The nose wheel of a drone trails behind a sliding piston, between two fork plates. The knuckle joins piston and plates. Take the piston's axis and its lower end as datum: x forward, z up.

- Piston: 10 mm in diameter, with a cross hole for an M4 bolt at z 14.
- Fork plates: their inner faces are 26 mm apart, set by the wheel's bush. Both have M4 holes at x 0, z 14 and at x −12, z 7.
- Wheel axle: x −51, z −29. The tyre is 75 mm in diameter, so the knuckle must stay above and ahead of it.
- Wheel load: 223 N upward with the spring fully in, which makes 11.4 N m about the piston.
- The wheel is steered, so the joint must not turn on the piston.
- Outdoors, on grass. One per aircraft, twelve a year.

I mill a small block from 6061 aluminium, 28 mm long, 26 mm wide and 24 mm high. The width is the distance between the fork plates, so they clamp flat on its sides. The upright corners are rounded to 3 mm.

A 10.03 mm bore takes the piston over the full 24 mm. The 11.4 N m tilts the piston in this bore and presses with about 12 MPa at its ends, which is low for aluminium.

One bolt passes through plates, block and piston together, so it carries the lift and stops the joint from turning. The second, behind the piston, keeps the fork from swinging about the first. They are 13.9 mm apart, so the rear one takes about 820 N, shared between two plates, and the front one less. Both holes are 4.1 mm, a close fit, because play here would show at the wheel.

About 4 mm of metal stays behind the rear bolt and 5 mm in front of the piston. At the two mouths of the rear hole the rounded corners leave only 1 mm behind it, but 1 mm further in it is already 3 mm.

CAD program (build123d, mm):

```python
"""Knuckle. x = 0 is the piston's axis, and the piston's lower end lies at z = -526."""

from build123d import *

AXLE_L = 26
PISTON_D = 10
KNUCKLE_X = (-18, 10)
KNUCKLE_Z = (-526, -502)
KNUCKLE_BOLTS = [(0, -512), (-12, -519)]
Y = Vector(0, 1, 0)
Z = Vector(0, 0, 1)
CUT = Mode.SUBTRACT


def frame_at(at, z, x=None):
    return Location(Plane(at, z_dir=z) if x is None else Plane(at, x_dir=x, z_dir=z))


def barrel(at, way, d, length, mode=Mode.ADD):
    with Locations(frame_at(at, way)):
        return Cylinder(d / 2, length, align=(Align.CENTER, Align.CENTER, Align.MIN), mode=mode)


def area(xs, ys, mode=Mode.ADD, r=0):
    with Locations((sum(xs) / 2, sum(ys) / 2)):
        sizes = abs(xs[1] - xs[0]), abs(ys[1] - ys[0])
        return RectangleRounded(*sizes, r, mode=mode) if r else Rectangle(*sizes, mode=mode)


def about(middle, size):
    return middle - size / 2, middle + size / 2


def knuckle_outline():
    with BuildSketch() as s:
        area(KNUCKLE_X, about(0, AXLE_L), r=3)
    return s.sketch


with BuildPart() as p:
    extrude(knuckle_outline().moved(Pos(0, 0, KNUCKLE_Z[0])), KNUCKLE_Z[1] - KNUCKLE_Z[0], dir=Z)
    barrel((0, 0, KNUCKLE_Z[0]), Z, PISTON_D + 0.03, 30, CUT)
    for x, z in KNUCKLE_BOLTS:
        barrel((x, -20, z), Y, 4.1, 40, CUT)

result = p.part
```
